A warehouse robot shows a red light strip across one end and round into both corners. This part fills the slot in the robot's plastic cover and lets the light through. 300 a year.

- The cover's wall is 3.6 mm thick and leans in by 1.5 degrees. At the slot its outer face is bowed to 1096 mm radius over 10.4 degrees each side of the middle, then turns into corners of 171 mm radius.
- The slot is 11 mm high. Its ends are half-round, with their centres where the wall has turned 35.5 degrees from the middle.
- Inside each corner a row of red LEDs stands about 15 mm behind the wall.
- The outside must be flush, so that passing racks don't catch it.
- It must keep out dust and stand wiping with mild cleaner.

The strip curves in plan only, so it can be cut flat and then bent. Red acrylic gives the colour in the material, laser-cuts with clear edges and bends hot over a simple form, so no mould is needed.

The blank is about 555 mm long and 10.7 mm high, which leaves 0.15 mm above and below in the slot for adhesive. Its ends are rounded by 5 mm to follow the slot's ends.

It is bent to follow the wall: a long bow, a 6 mm flat on each side, then the corner curves. The flats keep the two bends apart on the form.

To make room for the flats, the bow ends 10.03 degrees each side of the middle, a little before the wall's own bow does, and each corner curve turns 27.2 degrees. That keeps the corner curves centred on the wall's corners, and the strip within 0.1 mm of the wall's line. With each flat merely centred on the joint of the wall's two curves, the bow would end at 10.25 degrees, the corner curves would lie 3.5 mm too far to the side, and the strip's ends would stand about 1.5 mm proud of the wall, where a rack can catch them.

The sheet is 5 mm thick, more than the wall. Set flush outside, it stands about 1.4 mm proud inside. The strip is upright while the wall leans by 1.5 degrees, but over 10.7 mm that is under 0.3 mm, too little to catch on.

The model, in FreeCAD:

```python
"""Light lens."""

import math
import FreeCAD as App
import Part
from FreeCAD import Vector

HALF_W = 342
END_R, CORNER_R = 1100, 175  # the ends are bowed
SHELL_Z = 40
DRAFT = 1.5
LENS_ANGLE, LENS_Z, LENS_H, LENS_T, LENS_GAP = 35.5, 188, 11, 5, 0.15  # LENS_ANGLE: where the slot's round ends are centred
CORNER_Y = HALF_W - CORNER_R
END_ANGLE = math.degrees(math.asin(CORNER_Y / (END_R - CORNER_R)))


def lean(z):
    """How far the shell's drafted wall stands in from its lower edge at height z."""
    return (z - SHELL_Z) * math.tan(math.radians(DRAFT))


def polar(r, angle):
    """The vector of length r at an angle from x, in degrees."""
    a = math.radians(angle)
    return Vector(r * math.cos(a), r * math.sin(a), 0)


def arc(centre, r, start, end):
    """An arc edge about centre, between two angles in degrees."""
    a, b, c = (centre + polar(r, angle) for angle in (start, (start + end) / 2, end))
    return Part.Arc(a, b, c).toShape()


def band(centre_r, bow, flat, r, reach, t):
    """A face of width t along a bow through the origin, then a flat and a corner arc at each end."""
    centre = Vector(-centre_r, 0, 0)
    upper = centre + polar(centre_r - r, bow) + polar(flat, bow + 90)
    lower = Vector(upper.x, -upper.y, 0)
    sides, ends = [], []
    for offset in (t / 2, -t / 2):
        bow_r, corner_r = centre_r + offset, r + offset
        sides.append([
            arc(lower, corner_r, -reach, -bow),
            Part.LineSegment(lower + polar(corner_r, -bow), centre + polar(bow_r, -bow)).toShape(),
            arc(centre, bow_r, -bow, bow),
            Part.LineSegment(centre + polar(bow_r, bow), upper + polar(corner_r, bow)).toShape(),
            arc(upper, corner_r, bow, reach),
        ])
        ends.append((lower + polar(corner_r, -reach), upper + polar(corner_r, reach)))
    (outer_start, outer_end), (inner_start, inner_end) = ends
    edges = sides[0] + [Part.LineSegment(outer_end, inner_end).toShape()]
    edges += sides[1][::-1] + [Part.LineSegment(inner_start, outer_start).toShape()]
    return Part.Face(Part.Wire(edges))


def lens_path():
    """The lens follows the bowed end and runs on into both corners, as far as the slot lets it."""
    inset, flat = lean(LENS_Z + LENS_H / 2) + LENS_T / 2, LENS_T + 1
    r = CORNER_R - inset
    reach = LENS_ANGLE + math.degrees((LENS_H / 2 - 0.5) / r)
    bow = END_ANGLE - math.degrees(flat / (END_R - CORNER_R))  # so the corner curve keeps the centre of the wall's corner
    return END_R - inset, bow, flat, r, reach


half_h = LENS_H / 2 - LENS_GAP
lens = band(*lens_path(), LENS_T).translated(Vector(0, 0, -half_h)).extrude(Vector(0, 0, 2 * half_h))
lens = lens.makeFillet(LENS_T, [e for e in lens.Edges if abs(e.Length - LENS_T) < 0.01])

result = lens
Part.show(result)
```
